Something must keep the upper bearing of a hose swivel in its block, on a robot that washes solar panels outdoors. The bearing, 20 × 42 × 12 mm, lies flush with the block's top face, which is the datum. Its inner ring is 27 mm across and turns, together with a 25 mm spacer that rises from it. Water at 10 bar lifts the spindle with about 104 N, and the bearing passes that on. The block offers four M4 threads, 9 mm deep, on a 54 mm circle round the axis. The swinging arm passes 11.5 mm above the face. 200 pieces a year.

Only the bearing's outer ring may be touched. The underside is therefore relieved 0.5 mm deep out to 36 mm diameter, and the cap bears on the ring from there to 42 mm. The 26 mm bore leaves 0.5 mm round the turning spacer.

A plain ring turned from 6061-T6 aluminium and anodised is enough: 104 N over four M4 screws is 26 N each. At 3 mm thick it lets an M4 × 10 screw reach 7 mm into the 9 mm thread. With button heads the stack stands 5.2 mm high, well under the arm.

The outside is 66 mm, which leaves 3.75 mm of metal beyond the 4.5 mm screw holes and a full seat for their heads. A 1 mm chamfer breaks the upper edge.

The part in build123d (millimetres):

```python
"""Pivot cap."""

from math import cos, radians, sin
from build123d import *

CLEAR = {3: 3.4, 4: 4.5, 5: 5.5, 6: 6.6}
CAP_D = 66
CAP_T = 3
CAP_PCD = 54
CAP_BORE = 26
CAP_RELIEF = (36, 0.5)
ON_BASE = (Align.CENTER, Align.CENTER, Align.MIN)
CUT = Mode.SUBTRACT


def polar(radius, angle, centre=(0, 0)):
    return (centre[0] + radius * cos(radians(angle)), centre[1] + radius * sin(radians(angle)))


def bolt_circle(pcd, start, centre=(0, 0)):
    return [polar(pcd / 2, start + 90 * k, centre) for k in range(4)]


def rod(d, z0, z1, mode=Mode.ADD):
    with Locations((0, 0, min(z0, z1))):
        Cylinder(d / 2, abs(z1 - z0), align=ON_BASE, mode=mode)


def holes(places, d, depth=None):
    with Locations(*places):
        Hole(d / 2, depth)


def rims(builder, *where):
    """The circular edges about z of these (diameter, height)."""
    return [e for e in builder.edges().filter_by(GeomType.CIRCLE) for d, z in where
            if abs(2 * e.radius - d) < 0.005 and (e.arc_center - Vector(0, 0, z)).length < 0.005]


with BuildPart() as cap:
    rod(CAP_D, 0, CAP_T)
    holes([(0, 0)], CAP_BORE)
    rod(CAP_RELIEF[0], 0, CAP_RELIEF[1], CUT)
    chamfer(rims(cap, (CAP_D, CAP_T)), 1)
    holes(bolt_circle(CAP_PCD, 45), CLEAR[4])

result = cap.part
```
